This pipe takes hot oil from a shaking compressor capsule to a cooler that stands still. Datum: the floor of the socket on the capsule's side; x right, y back, z up, in mm.

Both sockets are for 9.525 tube, 9 deep, and open upwards. The cooler's floor lies at (-89, -86, 168.5).

The capsule end shakes by 0.18 mm at 48 Hz. In transport it may sway 1.25 mm sideways. Oil at 20 bar, tested at 39, flows at 1.3 l/min and about 70 °C.

Keep clear of the cooler, radius 111 about the upright line x = -129, y = 0, up to z = 163; of the capsule on the same line, radius 70, up to z = 232; of the cover at x = 47 and z = 301; of the front wall at y = -123; and of the pressure gauge on the level line x = -61, z = 243, whose case, radius 32, reaches back to y = -99 and whose union nut, radius 10, to y = -71.

Needed: 400 a year.

The pipe has to bend easily, so length matters more than strength. I use soft copper with a 0.8 mm wall, in which 39 bar cause only 19 MPa.

From the capsule it rises 223 mm, runs 86 mm forward and 89 mm left, and drops 54.5 mm into the cooler's socket. Its three bends have a 20 mm radius. The rise stands 13 mm clear of the cooler, and the drop 20 mm clear of the capsule. The run to the left passes 5 mm under the gauge's union nut, so the rise cannot be much higher.

The long rise does most of the work. Held at both ends, it bears 3 × 115,000 × 9.5 / 223² = 66 MPa for each millimetre of sideways movement, so 0.18 mm in running is about 12 MPa. A rise of only 100 mm would bear five times as much.

The transport sway gives some 80 MPa, at which soft copper may take a slight set. That is to be tested.

CAD program (FreeCAD, mm):

```python
"""Oil feed pipe."""

import math
import FreeCAD as App
import Part
from FreeCAD import Vector

CAPILLARY = 3.2
QUARTER = 6.35
THREE_EIGHTHS = 9.525
HALF = 12.7
TUBE_WALL = 0.8
TUBE_BEND_R = {CAPILLARY: 10, QUARTER: 14, THREE_EIGHTHS: 20, HALF: 25.4}
SIGHT_AT = (47, 86)
CAPSULE_X = SIGHT_AT[0]
CAPSULE_Y = 130
COIL_PITCH, COIL_LEAD, COIL_Z, COIL_R, COIL_STEP, SEAM_GAP = 14.5, 30, 111, 86, 9.9, 0.03
COIL_NEST = math.sqrt(((THREE_EIGHTHS + HALF) / 2 + SEAM_GAP) ** 2 - COIL_STEP ** 2)  # a coil lies so much above the one that bears it
OIL_COIL = dict(radius=COIL_R, start=-90, turns=11)
ELBOW_R = 10  # EN 1254-1 capillary fittings
OIL_TEE_X, OIL_TEE_Z = 176, 106  # oil is filled and drawn off here
TEE_RUN = 6
OIL_FEED_LOOP_Z = 335


def coil_place(coil):
    rise = COIL_PITCH * (coil["start"] - OIL_COIL["start"]) / 360 + COIL_NEST * (coil["radius"] - COIL_R) / COIL_STEP
    return App.Placement(Vector(CAPSULE_X, CAPSULE_Y, COIL_Z + rise), App.Rotation(Vector(0, 0, 1), coil["start"]))


def coil_top(coil):
    turn = App.Placement(Vector(0, 0, 0), App.Rotation(Vector(0, 0, 1), 360 * coil["turns"]))
    return (coil_place(coil) * turn).multVec(Vector(coil["radius"], COIL_LEAD + ELBOW_R, COIL_PITCH * coil["turns"]))


def route(tube, start, *moves):
    """A pipe: its diameter and the corners of its centre line. Each move names the coordinates that change."""
    points = [Vector(*start)]
    for move in moves:
        last = points[-1]
        points.append(Vector(move.get("x", last.x), move.get("y", last.y), move.get("z", last.z)))
    return tube, points


OIL_FEED_PIPE = route(THREE_EIGHTHS, (OIL_TEE_X, CAPSULE_Y, OIL_TEE_Z + TEE_RUN), dict(z=OIL_FEED_LOOP_Z),
                      dict(y=coil_top(OIL_COIL).y), dict(x=coil_top(OIL_COIL).x), dict(z=coil_top(OIL_COIL).z + ELBOW_R))


def bent_path(points, radius):
    """The centre line, with an arc in each of its square corners."""
    edges = []
    start = points[0]
    for before, corner, after in zip(points, points[1:], points[2:]):
        u = (before - corner).normalize()
        v = (after - corner).normalize()
        arc_start = corner + u * radius
        arc_end = corner + v * radius
        arc_middle = corner + (u + v) * (radius * (1 - math.sqrt(0.5)))
        edges.append(Part.LineSegment(start, arc_start).toShape())
        edges.append(Part.Arc(arc_start, arc_middle, arc_end).toShape())
        start = arc_end
    edges.append(Part.LineSegment(start, points[-1]).toShape())
    return Part.Wire(edges)


def sweep_circle(path, points, r):
    section = Part.Wire([Part.Circle(points[0], points[1] - points[0], r).toShape()])
    return path.makePipeShell([section], True, False)


pipe = OIL_FEED_PIPE

d, points = pipe[0], [p - pipe[1][0] for p in pipe[1]]
path = bent_path(points, TUBE_BEND_R[d])
tube = sweep_circle(path, points, d / 2).cut(sweep_circle(path, points, d / 2 - TUBE_WALL))

result = tube
Part.show(result)
```
